The lifting screw of a cart hangs from a round housing at the top of its mast. A plate on the mast's end carries this housing. Yearly need: 200.

Measured from the middle of the mast's front edge:
- Mast end: 74 x 110 mm with 4 mm corners; M6 threads at 28.5 mm to each side, 44 mm back, and 15.75 mm to each side, 101 mm back.
- Housing: 62 mm back, body 46 mm in diameter, with a 72 mm flange that only rests on the plate and may rise 8 mm. Load: 1,000 N down.
- Two 5 mm pins point down from the flange, 30 mm to each side of its centre, and must keep it from turning against 4.5 N m.
- A plunger switch, M5 x 0.5, must feel the flange lift. Its 24 mm body, with a 7 mm hexagon that stops under the plate, hangs in a cable duct 14 mm wide, 90 to 106 mm back. Two ribs narrow the duct to 9 mm, 96 to 97.5 mm back.

The plate spans a short distance: the flange's rim lies almost over the mast's side walls, so 1,000 N hardly bends it. A 5 mm plate of S235, laser-cut to the mast's outline, is ample and gives the switch enough thread.

The housing drops through a 46.5 mm hole, 0.25 mm clear all round, so it can rise freely. The pins slide in two 5.5 mm holes. At 30 mm radius, 4.5 N m puts only 75 N on each.

The front screws lie 34 mm from the housing's centre, under the flange. All four M6 holes are therefore countersunk, so the flange rests on the plate and not on screw heads.

The switch goes 96 mm back. There it is inside the duct, where its hexagon, 8.1 mm across corners, fits between the ribs, and 34 mm from the housing's centre, just under the flange's 36 mm rim. The hole is tapped M5 x 0.5.

The part in build123d (millimetres):

```python
"""Head plate."""

from build123d import *

PLATE = 5
CLEAR = {3: 3.4, 4: 4.5, 5: 5.5, 6: 6.6, 8: 9, 10: 11}  # clearance holes, ISO 273
SUNK_HEAD = 2.24  # of the thread, ISO 10642
MAST_W = 74
MAST_D = 110
MAST_R = 4
PORTS = [(side * x, y) for x, y in ((28.5, 44), (15.75, 101)) for side in (-1, 1)]  # M6 screw ports
SCREW_Y = 62
HEAD_BODY_D = 46
HEAD_PIN_X = 30
HEAD_PIN_D = 5
PLUNGER_Y = 96
PLUNGER_D = 5
SIDES = (-1, 1)
HEAD_PINS = [(side * HEAD_PIN_X, 0) for side in SIDES]

with BuildPart() as plate:
    with BuildSketch():
        with Locations((0, MAST_D / 2)):
            RectangleRounded(MAST_W, MAST_D, MAST_R)
        with Locations((0, SCREW_Y)):
            Circle(HEAD_BODY_D / 2 + 0.25, mode=Mode.SUBTRACT)
            with Locations(*HEAD_PINS):
                Circle(CLEAR[HEAD_PIN_D] / 2, mode=Mode.SUBTRACT)
    extrude(amount=PLATE)
    with Locations(*[(x, y, PLATE) for x, y in PORTS]):
        CounterSinkHole(CLEAR[6] / 2, SUNK_HEAD * 6 / 2, counter_sink_angle=90)
    with Locations((0, PLUNGER_Y, PLATE)):
        Hole(PLUNGER_D / 2)

result = plate.part
```
